This is the lower housing of the gearbox that turns a robot vacuum's left side brush.

Datum: brush axis; z 0 is the chassis floor's upper face, z up. The floor has a 28.4 hole on the axis. Gear axes: output (0, 0), then 2 mm pins, 14 long, at (-13.4, 7.8) and (-23.0, -1.8), their feet at z 1.2; motor at (-23.0, -13.3). Tip radii are 12.85, 10.85 and 8.85; gears lie between z 3.4 and 12.9. The PA6 output gear has a hub of 7.1 at z 3.4, tapering 1.2° downward, under an 8.6 shoulder. Below it, a 10 mm stub starts at z -3.7. The brush's 27 mm hub is held on that stub and turns with it, its top at z -6.2.

The lid sits at z 14.7, with 2.2 dowels at (8, 15.4) and (-33, -25). The motor's two screws have 4 mm heads under it, down to z 13.1, at 8.5 each side of the motor's axis in x. Chassis posts for 2.6 screws end at z 12.7, at (-11, -26) and (-29, 17). Walls stand at x -39 and y 26.

150 rpm, 0.09 N m peak; hair and grit below. 100,000 a year.

The output gear needs a bearing just above the brush, so the case itself provides one. Acetal runs well against the PA6 hub, which saves a bush. The bore tapers 1.2° like the hub and keeps about 0.1 of play all round. A 9.4 boss under the shoulder takes the thrust.

A 27 mm nose passes through the floor's hole with 0.7 to spare and reaches z -5.4. A shallow recess in its tip surrounds the stub's top, so hair has no straight way to the bearing.

The walls are about 1.5 thick and follow the gears. Under a groove with a flat floor, the nose's tip would be 3.6 thick outside its recess, which in acetal brings sinks, voids and slow cooling. So the groove is deeper from radius 8.4 outward, at z -3.8 as far as radius 9 and then sloping up to z -2.6 at radius 11.6, which leaves about 1.5 there too. The pins are pressed into 1.97 holes. A 2 mm flange carries the lid and rests on the posts, so the same two screws can hold both. The dowel hole beside the output gear is round; the far one is a slot, 0.4 longer, for shrinkage.

Everything opens up or down, so the injection mould parts at the flange without slides.

The model, in CadQuery:

```python
"""Left brush case."""

import math
import cadquery as cq

DRAFT = 0.6
WALL = 3.0  # chassis, top shell and bumper
RIB = 2.0
COVE = 0.9
LEAD_IN = 0.3  # chamfer of bores that take a pin, shaft or bush
MODULE = 0.5
PINION_TEETH = 12
WHEEL_TRAIN = (26, 34, 42, 50)
GEAR_Z = 3.4  # above a case's outer face
CASE_WALL = 1.6
PIN_D, PIN_Z, GRIP = 2.0, 1.2, 0.03  # grip: of a moulded hole on a pressed pin
DOWEL_D = 2.2
DOWEL_PLAY = 0.1
DOWEL_SLIP = 0.4
CENTRES = [MODULE * (PINION_TEETH + teeth) / 2 for teeth in WHEEL_TRAIN]
DISH_Z = 13.5
BRUSH_CASE_Z, BRUSH_LID_Z = DISH_Z + WALL, 14.7
BRUSH_TRAIN_HEADINGS = (150, 225, 270)  # from the output back to the motor
BRUSH_EARS = [(-11, -26), (-29, 17)]
BRUSH_DOWELS = [(8, 15.4), (-33, -25)]
NOSE_D = 27.0
HUB_Z1 = 10.3


def sin(degrees):
    return math.sin(math.radians(degrees))


def cos(degrees):
    return math.cos(math.radians(degrees))


def plan(*corners):
    """A polygon; a corner with a third number is rounded to that radius."""
    points = [corner[:2] for corner in corners]
    sketch = cq.Sketch().polygon([*points, points[0]])
    for x, y, r in (corner for corner in corners if len(corner) == 3):
        sketch = sketch.vertices(cq.NearestToPointSelector((x, y, 0))).fillet(r).reset()
    return sketch


def belt(z, *circles):
    """The outline drawn at height z tight round circles (x, y, r), given anticlockwise."""
    normals = [math.degrees(math.atan2(b[1] - a[1], b[0] - a[0]) - math.acos((a[2] - b[2]) / math.dist(a[:2], b[:2])))
               for a, b in zip(circles, circles[1:] + circles[:1])]
    outline = cq.Workplane("XY", origin=(0, 0, z))
    for k, (x, y, r) in enumerate(circles):
        turn = (normals[k] - normals[k - 1]) % 360
        start, middle, end = [(x + r * cos(normals[k - 1] + turn * t), y + r * sin(normals[k - 1] + turn * t)) for t in (0, 0.5, 1)]
        outline = outline.lineTo(*start) if k else outline.moveTo(*start)
        outline = outline.threePointArc(middle, end)
    return outline.close()


def discs(d, spots, z):
    return cq.Workplane("XY", origin=(0, 0, z)).pushPoints(spots).circle(d / 2)


def lead_ins(d, spots, mouth):
    """Chamfers on bores that start at mouth and run down."""
    return discs(d + 2 * LEAD_IN + 0.2, spots, mouth + 0.1).extrude(-(LEAD_IN + 0.2), taper=45)


def turned(profile):
    """A profile in (radius, z), revolved about z."""
    return cq.Workplane("XZ").placeSketch(profile).revolve(360, (0, 0, 0), (0, 1, 0))


def brush_stations():
    """Axes of the output gear, the two cluster gears and the motor."""
    spots = [(0, 0)]
    for heading, reach in zip(BRUSH_TRAIN_HEADINGS, CENTRES[:0:-1]):
        spots.append((spots[-1][0] + reach * cos(heading), spots[-1][1] + reach * sin(heading)))
    return spots


def brush_case_outline(inset, z):
    return belt(z, *[(*spot, r - inset) for spot, r in zip(brush_stations(), (14.9, 12.9, 10.9, 13))])


def brush_flange():
    outlines = [brush_case_outline(-0.3, BRUSH_LID_Z)]
    outlines += [belt(BRUSH_LID_Z, (x, y, 3.4), (x * 0.7 - 4, y * 0.6, 4)) for x, y in BRUSH_EARS]
    outlines += [belt(BRUSH_LID_Z, (x, y, 2.8), (x * 0.8, y * 0.75, 3.4)) for x, y in BRUSH_DOWELS]
    flange = outlines[0].extrude(-RIB, taper=2)
    for outline in outlines[1:]:
        flange = flange.union(outline.extrude(-RIB, taper=2))
    return flange


r, tip = NOSE_D / 2, HUB_Z1 + 0.8 - BRUSH_CASE_Z
clusters = brush_stations()[1:3]

case = brush_case_outline(-0.1, BRUSH_LID_Z - 1).extrude(0.1 - (BRUSH_LID_Z - 1), taper=1.2).faces("<Z").edges().fillet(COVE)
case = case.union(brush_flange())
case = case.union(turned(plan((0, tip + 2), (6.6, tip + 2), (6.8, tip), (9, tip), (r - 0.2, tip + 2), (r, 1), (0, 1))))  # the nose

inside = brush_case_outline(1.45, BRUSH_LID_Z + 0.1).extrude(CASE_WALL - (BRUSH_LID_Z + 0.1), taper=DRAFT)
case = case.cut(inside.faces("<Z").edges().fillet(COVE))
# the groove round the bearing steps down outside the tip's recess, which keeps the wall even
case = case.cut(turned(plan((5.5, 2), (5.6, tip + 3.6, COVE), (8.3, tip + 3.6), (8.4, tip + CASE_WALL, COVE / 2), (9, tip + CASE_WALL),
                            (r - 1.9, tip + 2.8, COVE), (r - 1.7, 2))))

case = case.union(discs(9.4, [(0, 0)], 1).extrude(GEAR_Z - 0.05 - 1, taper=3))
case = case.union(discs(4.8, clusters, 1).extrude(GEAR_Z - 0.2 - 1))
case = case.cut(discs(7.35, [(0, 0)], GEAR_Z + 1).extrude(tip - (GEAR_Z + 1), taper=1.2))
case = case.cut(lead_ins(7.25, [(0, 0)], GEAR_Z - 0.05))
case = case.cut(discs(PIN_D - GRIP, clusters, PIN_Z).extrude(5 - PIN_Z))
case = case.cut(lead_ins(PIN_D - GRIP, clusters, GEAR_Z - 0.2))

near, far = BRUSH_DOWELS  # the one beside the output gear locates the lid, the other stands in a slot
bore = DOWEL_D + DOWEL_PLAY
wide = bore + 2 * LEAD_IN + 0.2
toward = math.degrees(math.atan2(near[1] - far[1], near[0] - far[0]))
bottom = BRUSH_LID_Z - RIB - 0.5
case = case.cut(discs(bore, [near], bottom).extrude(16 - bottom))
case = case.cut(cq.Workplane("XY", origin=(*far, bottom)).slot2D(bore + DOWEL_SLIP, bore, toward).extrude(16 - bottom))
case = case.cut(lead_ins(bore, [near], BRUSH_LID_Z))
case = case.cut(
    cq.Workplane("XY", origin=(*far, BRUSH_LID_Z + 0.1))
    .slot2D(wide + DOWEL_SLIP, wide, toward)
    .extrude(-(LEAD_IN + 0.2), taper=45)
)
case = case.cut(discs(2.9, BRUSH_EARS, 10).extrude(6))

result = case
```
